The helmet is the upper shell of a robot's head, and the place where people lean on it.

Positions are in mm from the middle of the tilt axis: x across, y back, z up.
- It rests on four spacers with M3 threads, at (±24, -40) and (±24, 60), their tops at z = 94.
- The face below is an egg 270 wide, 264 deep and 216 high, centred 27 above the axis. It is cut off at z = 93 in the middle, and the cut rises 4° to the front and back. The visor in front reaches z = 88 as far out as x = ±76; at most 10 of it may be covered.
- Ears 76 across, centred at z = 22, stand out to x = ±139.
- A separate crown with a 2.5 wall and a flat rim sits on top. Its plane passes z = 127 and falls 6° toward the back. It hides the screws and must be centred.
- 150 N downward.
- 500 a year, painted.

People press on the top, so I take the load straight down. The helmet has a flat roof under the crown, and from it four wells, 12 mm across, reach down to the spacers. Pressed in the middle, each carries about 150 / 4 = 38 N. But people also lean on the crown's edge, 95 mm to one side. The two near wells then carry 150 × (95 + 24) / 48 / 2 = 186 N each, and the far two pull on their screws with 111 N each. Taken as a clamped plate, a 2.5 mm roof round a near well would see about 3 × 186 / (2π × 2.5²) × 1.35 × ln(70 / 7) = 44 MPa, and ABS yields at about 40. So the roof is 3.5 mm thick, which brings this down to 23 MPa; the crown hides any sink marks. The worst place to lean is a rear corner of the crown's edge, at (88, 130): one well then carries about 150 / 4 × (1 + 88 / 24 + 120 / 50) = 265 N, and the roof sees 32 MPa. Screw heads sink into 7.5 mm recesses in the wells, and the crown then covers them.

Wells and an undercut-free dome make this a moulding; formed sheet could give the dome but not the wells. It is ABS with 2.5 mm walls under the 3.5 mm roof, and corners inside are rounded 1.5 mm.

The shape is an egg of radius 152 mm, longer and fuller behind, which clears the face and the ears. Its rim dips to z = 36 over the ears and rises in front to about z = 82, so in the middle only the visor's top edge is covered. A rim that fell evenly from there to the ears would be down to z = 71 at the visor's upper corners, x = ±76, and hide 17 mm, 7 too many. So it stays above z = 78 as far back as y = -106, and hides about 8 mm at the corners.

Four pegs, 4 mm across and 2 mm high, stand on the flat roof just inside the crown's wall, to centre it. The rear two stand at (±68, 145), where the crown's wall curves in. Where the crown is widest, at (±91, 63), they would let it slide about 10 mm forward, and sideways they would clear it by less than 0.1 mm, too little for two mouldings. Where they stand, they hold the crown to about half a millimetre.

CAD program (CadQuery, mm):

```python
"""Helmet."""

import math
import cadquery as cq


def grid(across, along, x=0, y=0):
    """The corners of a rectangular hole pattern about (x, y)."""
    return [(x + i * across / 2, y + j * along / 2) for j in (-1, 1) for i in (1, -1)]


def sin(degrees):
    return math.sin(math.radians(degrees))


def cos(degrees):
    return math.cos(math.radians(degrees))


def tan(degrees):
    return math.tan(math.radians(degrees))


CLEAR = {3: 3.4, 4: 4.5, 5: 5.5, 6: 6.6, 8: 9}  # clearance holes
MOULDED_WALL = 2.5
CORNER_R = 1.5  # inside the corner where two moulded walls meet
HELMET_Y, HELMET_Z, HELMET_R, HELMET_FRONT, HELMET_BACK = 8, 7, 152, 170, 198
HELMET_RIM = [(-175, 102), (-140, 82), (-106, 79), (-75, 60), (-38, 41), (8, 36), (80, 45), (220, 72)]  # stays high as far back as the visor's upper corners
HELMET_ROOF = 3.5  # under the crown; thicker than the walls, for people lean on the crown's edge
CROWN_Z, CROWN_TILT = 127, 6
CROWN_PEG, CROWN_PEG_TURNS = (4, 2), (65, 115, 235, 305)  # four pegs just inside the crown's wall, where it curves in: size, and the way to each from the middle
CROWN_PLANE = cq.Plane((0, 0, CROWN_Z), (1, 0, 0), (0, sin(CROWN_TILT), cos(CROWN_TILT)))
SKULL_TOP = 64
HELMET_SPACER = 30
HELMET_SEAT = SKULL_TOP + HELMET_SPACER
HELMET_HOLES = grid(48, 100, 0, 10)


def peg(point, diameter, root, tip, at=cq.Plane.XY(), draft=0):
    """A round boss or core pin from height root to height tip, where it has this diameter."""
    base = at.toWorldCoords((point[0], point[1], root))
    direction = at.zDir * math.copysign(1, tip - root)
    length = abs(tip - root)
    if draft:
        return cq.Solid.makeCone(diameter / 2 + length * tan(draft), diameter / 2, length, base, direction)
    return cq.Solid.makeCylinder(diameter / 2, length, base, direction)


def helmet_body(wall=0):
    """Helmet and crown together: an egg about a line along y, longer and fuller behind."""
    back, front, radius = HELMET_BACK - wall, HELMET_FRONT - wall, HELMET_R - wall
    reach = [(t, (abs(cos(t)) ** n + sin(t) ** n) ** (-1 / n)) for t in range(0, 181, 6) for n in [2.9 if t < 90 else 2]]
    return (
        cq.Workplane(cq.Plane((0, HELMET_Y, HELMET_Z), (0, 1, 0), (-1, 0, 0)))
        .spline(
            [((back if t < 90 else front) * r * cos(t), radius * r * sin(t)) for t, r in reach],
            tangents=[(0, 1), (0, -1)],
        )
        .close()
        .revolve(360, (0, 0), (1, 0))
    )


def under_brim():
    """All that lies below the helmet's rim."""
    (y0, z0), (y1, z1) = HELMET_RIM[0], HELMET_RIM[-1]
    return (
        cq.Workplane("YZ")
        .spline(HELMET_RIM)
        .lineTo(y1 + 60, z1)
        .lineTo(y1 + 60, -200)
        .lineTo(y0 - 60, -200)
        .lineTo(y0 - 60, z0)
        .close()
        .extrude(220, both=True)
    )


def over_crown_plane(depth=0):
    """All that lies above the plane this deep under the crown's seat."""
    return cq.Workplane(CROWN_PLANE).workplane(offset=-depth).rect(600, 600).extrude(100)


def helmet_hull(wall=0, roof=0):
    """The helmet, cut off flat where the crown sits on it; with wall and roof, the room in it."""
    return helmet_body(wall).cut(over_crown_plane(roof))


def crown_pegs():
    """Where the pegs' tips just clear the inside of the crown."""
    (diameter, height), points = CROWN_PEG, []
    inside = helmet_body(MOULDED_WALL).val()
    for turn in CROWN_PEG_TURNS:
        ray = cq.Edge.makeLine(
            CROWN_PLANE.toWorldCoords((0, 0, height)),
            CROWN_PLANE.toWorldCoords((300 * cos(turn), 300 * sin(turn), height)),
        )
        reach = sum(edge.Length() for edge in ray.intersect(inside).Edges()) - diameter / 2 - 0.5
        points.append((reach * cos(turn), reach * sin(turn)))
    return points


def make_helmet():
    room = helmet_hull(MOULDED_WALL, HELMET_ROOF).faces("%PLANE").edges().fillet(CORNER_R)
    helmet = helmet_hull().cut(room).cut(under_brim())
    for point in crown_pegs():
        helmet = helmet.union(peg(point, CROWN_PEG[0], -1, CROWN_PEG[1], CROWN_PLANE, 10))
    for x, y in HELMET_HOLES:  # screw wells, under the crown
        mouth = cq.selectors.NearestToPointSelector((x, y, CROWN_Z - y * tan(CROWN_TILT)))
        well = cq.Workplane(obj=peg((x, y), 12, 150, HELMET_SEAT, draft=1)).cut(over_crown_plane(1))
        helmet = helmet.union(well).edges(mouth).fillet(CORNER_R)
        helmet = (
            helmet.cut(peg((x, y), 7.5, 150, HELMET_SEAT + MOULDED_WALL, draft=1))
            .cut(peg((x, y), CLEAR[3], HELMET_SEAT - 1, HELMET_SEAT + 5))
            .edges(mouth)
            .fillet(2 * CORNER_R)
        )
    return helmet


result = make_helmet()
```
